At its lower end, under oil, a 10 kV porcelain bushing is an open tube with a live brass stem down its middle. This part holds the stem central there.

- The porcelain's bore is 32 mm, as fired. Its end face is flat out to 60 mm across.
- The stem is 12 mm thick, and must stay within 1 mm of the bore's axis when its cable pulls sideways.
- A brass nut M12, 19 mm across flats, is run up by hand from below and holds the part against the porcelain. There is no other load.
- Oil must flow into the bore while the bushing is filled, and in and out as it warms and cools.
- The earthed cover is 45 mm above the porcelain's end. The path along the surface from live metal to the cover should stay long.
- Mineral oil, −25 to 100 °C.
- 4,500 a year.

A metal disc would carry the stem's voltage out to its own rim, so this one is phenolic laminate, which also stands hot oil. Live metal then ends at the nut's corners, 11 mm from the axis. With a disc 50 mm across and 5 mm thick, that keeps some 19 mm more surface path than metal would. It is turned from rod, and the oil holes are drilled in a jig.

The disc bears on a 9 mm wide ring of porcelain. A spigot, 31 mm across and 4 mm high, enters the bore with 0.5 mm a side, as fired porcelain isn't exact. The stem's hole is 12.2 mm. In a bore of nominal size the stem can stray by 0.6 mm.

Three 3 mm holes let the oil through. They lie 12.5 mm from the axis, between the nut's corners at 11 mm and the spigot's edge at 15.5 mm.

The part in FreeCAD (millimetres):

```python
"""HV end disc. Centres the stem in the insulator's bore, and lets the oil in."""

import math

import FreeCAD as App
import Part
from FreeCAD import Vector

HV_DISC_D = 50
HV_DISC_T = 5
HV_DISC_SPIGOT_D = 31
HV_DISC_SPIGOT_H = 4
OIL_HOLE_D = 3
OIL_HOLE_R = 12.5
OIL_HOLES = 3
STEM_HOLE = {12: 12.2, 20: 20.5}

disc = Part.makeCylinder(HV_DISC_D / 2, HV_DISC_T, Vector(0, 0, -HV_DISC_T))
spigot = Part.makeCylinder(HV_DISC_SPIGOT_D / 2, HV_DISC_SPIGOT_H)
piece = disc.fuse(spigot).removeSplitter()

height = HV_DISC_T + HV_DISC_SPIGOT_H
holes = [Part.makeCylinder(STEM_HOLE[12] / 2, height + 2, Vector(0, 0, -HV_DISC_T - 1))]
for i in range(OIL_HOLES):
    angle = 2 * math.pi * i / OIL_HOLES
    base = Vector(OIL_HOLE_R * math.cos(angle), OIL_HOLE_R * math.sin(angle), -HV_DISC_T - 1)
    holes.append(Part.makeCylinder(OIL_HOLE_D / 2, height + 2, base))

result = piece.cut(holes)
Part.show(result)
```
